A cockpit hangs from three moving legs, and at each leg's top one pin joins a steel fork to the ball of a rod end. The fork is 63.5 mm across with a 40 mm gap and 16 mm H7 eyes in line; the ball's bore is 16 mm too, and it fills the gap to within 0.2 mm. Up to 5.7 kN acts across the pin, rising and falling all through a ride, and it must stay put under constant shaking, yet come out by hand from one side when the cockpit is hoisted off. The maker needs 300 a year.

Shear is no trouble: 5.7 kN on two sections of 200 mm² is 14 MPa. Bending governs. With the load spread along ball and fork it is 2850 N x 15.9 mm = 45 N m, or 113 MPa. That suits 42CrMo4, turned, hardened and ground, which also resists wear as the load comes and goes.

The shank is ground to 15.96 mm, so it slides through all three bores by hand. A 22 mm head, 4 mm thick, stops it on one side, and a circlip on the other; a nut could shake loose or pinch the fork. The 15.2 mm groove begins 0.3 mm past the fork's far face, so that the clip always goes in. It is 1.3 mm wide, a common insert size, for a 1 mm clip, and 3 mm of pin stands beyond it to back the groove. A 1 mm chamfer on the end finds the ball's bore while the cockpit hangs on the hoist.

The part in FreeCAD (millimetres):

```python
"""Head pin."""

import FreeCAD as App
import Part
from FreeCAD import Vector

FORK_W = 63.5
HEAD_PIN = 16


def headed_pin(d, grip, groove, width):
    """Half section of a pin whose head bears on z = 0 and whose circlip groove lies past the grip; 0.04 of play comes off its diameter."""
    r, head, end = d / 2 - 0.02, d / 2 + 3, grip + 0.3 + width + 3
    return [(0, -4), (head - 0.5, -4), (head, -3.5), (head, 0), (r, 0), (r, grip + 0.3), (groove / 2, grip + 0.3), (groove / 2, grip + 0.3 + width), (r, grip + 0.3 + width), (r, end - 1), (r - 1, end), (0, end)]


FORK_PIN = headed_pin(HEAD_PIN, FORK_W, 15.2, 1.3)  # the groove of DIN 471 is 1.1 wide; the nearest insert is 1.3
profile = [Vector(x, 0, z) for x, z in FORK_PIN]

face = Part.Face(Part.makePolygon(profile + profile[:1]))
result = face.revolve(Vector(0, 0, 0), Vector(0, 0, 1), 360)

Part.show(result)
```
